Background: a gripper is pulled up into its robot coupling by a cone-ended screw from the side. The piece wanted here is what the cone takes hold of. Datum: the tool axis at the gripper's top flange face, z = 0.

- Below: a 10 mm hole, 2.3 mm deep, with a 0.5 mm chamfer at its mouth and an M5 thread under it. A button-head M5 by 20 screw comes down the axis.
- Around: a socket 18 mm across, closed 9 mm above the flange except for a 10 mm hole that takes the screw's head.
- The side screw's axis is at z = 5. Its cone has a 20° half angle, a 2.5 mm point and a 5.96 mm shank, and the point stops 5.05 mm from the tool axis.
- The upward pull is 1000 N, with sliding contact at every tool change.
- The side screw must find its hold whatever way this piece was screwed on.
- Make 200 a year.

A groove all round gives the cone the same hold at any angle, so the stud needs no key, and it can be turned complete. Its flanks lean 20° like the cone and meet it along a line. The groove's middle is at 4.8 mm, 0.2 mm below the screw's axis, so the cone loads the upper flank and pulls the stud up.

The root is 9 mm across round a 5.5 mm screw hole. That leaves 40 mm². The screw's head holds the stud down from above, so the pull goes into the screw, and what loads the root is the screw's squeeze and bending. A class 70 stainless M5 yields at 6.4 kN, so it squeezes the root with 160 MPa at most. The cone pulls on one side, about 7 mm off the axis, and thrusts inward with 364 N, 3.4 mm above the root's lower end. Together that is 8.2 N m on a section modulus of 62 mm³, which adds 134 MPa on the side away from the cone. The root then sees less than 300 MPa, which is little for a hardened steel. The strength needed is at the surface, so I use 420 stainless hardened to 52 HRC, with pilot, seat and body ground afterwards. Inside corners have a 0.5 mm radius so that they don't crack in the quench.

The body is 17.96 mm across for the socket and 8.7 mm high, 0.3 mm short of the socket's end. This lets the flange seat first.

The part in CadQuery (millimetres):

```python
"""Stud."""

from math import radians, tan
import cadquery as cq

EDGE = 0.3  # broken edges
CLEAR = {2.5: 2.9, 3: 3.4, 4: 4.5, 5: 5.5, 6: 6.6}  # clearance holes
STUD_D = 18
STUD_H = 8.7
STUD_PILOT_D = 10
STUD_PILOT_H = 2
STUD_SCREW = 5
STUD_R = 0.5  # its inside corners are round for the quench
GROOVE_Z, GROOVE_ROOT_D, GROOVE_FLAT, FLANK = 4.8, 9, 2.5, 20  # the flanks lean as the side screw's cone
FLANK_SLOPE = tan(radians(FLANK))
FIT = 0.04

r, pilot_r, root_r = (STUD_D - FIT) / 2, (STUD_PILOT_D - FIT) / 2, GROOVE_ROOT_D / 2
lip = GROOVE_FLAT / 2 + (r - root_r) * FLANK_SLOPE
section = [
    (0, -STUD_PILOT_H), (pilot_r, -STUD_PILOT_H), (pilot_r, 0), (r, 0), (r, GROOVE_Z - lip), (root_r, GROOVE_Z - GROOVE_FLAT / 2),
    (root_r, GROOVE_Z + GROOVE_FLAT / 2), (r, GROOVE_Z + lip), (r, STUD_H), (0, STUD_H),
]
inside_corners = cq.selectors.BoxSelector(
    (-pilot_r - 1, -pilot_r - 1, -1), (pilot_r + 1, pilot_r + 1, STUD_H - 1), boundingbox=True
)
stud = (
    cq.Workplane("XZ")
    .polyline(section)
    .close()
    .revolve(360, (0, 0, 0), (0, 1, 0))
    .edges("%CIRCLE")
    .edges(inside_corners)
    .fillet(STUD_R)
    .faces("<Z or >Z")
    .edges("%CIRCLE")
    .chamfer(EDGE)
    .faces(">Z")
    .workplane(origin=(0, 0, 0))
    .hole(CLEAR[STUD_SCREW])
)

result = stud
```
